- Job: couple a gearmotor's shaft to a disc brush that cleaners pull off and snap on by hand.
- Datum: the shaft's shoulder, 22 across, facing down.
- Shaft: 16 mm, 25.5 long below the shoulder, with an M6 thread in its end. A 5 x 5 x 20 key is centred 13 below the shoulder and stands 2 mm proud. An 18 mm washer goes under the end screw.
- Brush: its steel top plate lies 20 below the shoulder. It has a centre hole of 36.6 and three holes of 8.6 on a radius of 42. An open water trough starts at radius 55 and must stay open.
- Bought parts to use: 8 x 20 dowel pins, and 12 x 3 disc magnets to hold up the 0.6 kg brush.
- Load: 4.5 N m, 9 at peak, and 120 N upward from the floor.
- Always wet with detergent.
- 400 a year.

A turned flange on a hub does all of this. At 400 a year, bar stock and a lathe beat a casting that would still need boring. 6061-T6 is light, and anodising protects it from neutral detergent.

The hub is 36 across, to centre the brush in its 36.6 hole. It is 26 long, half a millimetre more than the shaft, so the end screw's washer clamps the hub against the shoulder and not the shaft's end. At 9 N m the key pushes with 1.1 kN. On about 30 mm² of keyway that is 38 MPa.

The flange is 108 across, which ends at radius 54 and leaves the trough open. It is 8 thick, to grip the pressed-in pins, which then stand out 12 below it. Each pin drives with 9/(3 × 0.042) = 71 N.

Three magnet pockets, 12.2 across and 3 deep, lie on the same radius between the pins, so the magnets sit flush and meet the steel plate.

CAD program (build123d, mm):

```python
"""Brush driver. z points up from the floor, and the shaft's shoulder lies at z = 60."""

import math
from build123d import *

UP = (Align.CENTER, Align.CENTER, Align.MIN)
BRUSH_H = 40
PIN_D = 8
BRUSH_SHAFT_D = 16
BRUSH_KEY = (5, 20)
DRIVER_D, DRIVER_T, DRIVER_BOSS_D, DRIVER_LOW, DRIVER_HIGH, DRIVER_R, MAGNET = 108, 8, 36, 34, 60, 42, (12, 3)


def profile(points):
    """Half the section of a turned piece: radius and height."""
    with BuildSketch(Plane.XZ) as section:
        Polygon(*points, align=None)
    return section.sketch


def ring_of(count, d, start=45):
    return [(d / 2 * math.cos(a), d / 2 * math.sin(a)) for a in (math.radians(start + 360 * k / count) for k in range(count))]


DRIVER_TOP = BRUSH_H + DRIVER_T
DRIVER_OUTSIDE = [(DRIVER_BOSS_D / 2 - 1.5, DRIVER_LOW), (DRIVER_BOSS_D / 2, DRIVER_LOW + 1.5), (DRIVER_BOSS_D / 2, BRUSH_H), (DRIVER_D / 2, BRUSH_H), (DRIVER_D / 2, DRIVER_TOP), (DRIVER_BOSS_D / 2, DRIVER_TOP), (DRIVER_BOSS_D / 2, DRIVER_HIGH)]
DRIVER_PINS, DRIVER_MAGNETS = ring_of(3, 2 * DRIVER_R, 90), ring_of(3, 2 * DRIVER_R, 30)
DRIVER_KEYWAY, DOWEL_SEAT, MAGNET_SEAT = 2.3, PIN_D - 0.03, MAGNET[0] + 0.2
DRIVER_BORE = [(BRUSH_SHAFT_D / 2 + 0.5, DRIVER_HIGH), (BRUSH_SHAFT_D / 2, DRIVER_HIGH - 0.5), (BRUSH_SHAFT_D / 2, DRIVER_LOW)]

with BuildPart() as driver:
    revolve(profile(DRIVER_OUTSIDE + DRIVER_BORE), Axis.Z)
    with BuildSketch():
        Rectangle(BRUSH_KEY[0], BRUSH_SHAFT_D / 2 + DRIVER_KEYWAY, align=(Align.CENTER, Align.MIN))
    extrude(amount=DRIVER_HIGH, mode=Mode.SUBTRACT)
    with Locations(DRIVER_PINS):
        Hole(DOWEL_SEAT / 2)
    with Locations((0, 0, BRUSH_H)), Locations(DRIVER_MAGNETS):
        Cylinder(MAGNET_SEAT / 2, MAGNET[1], align=UP, mode=Mode.SUBTRACT)

result = driver.part
```
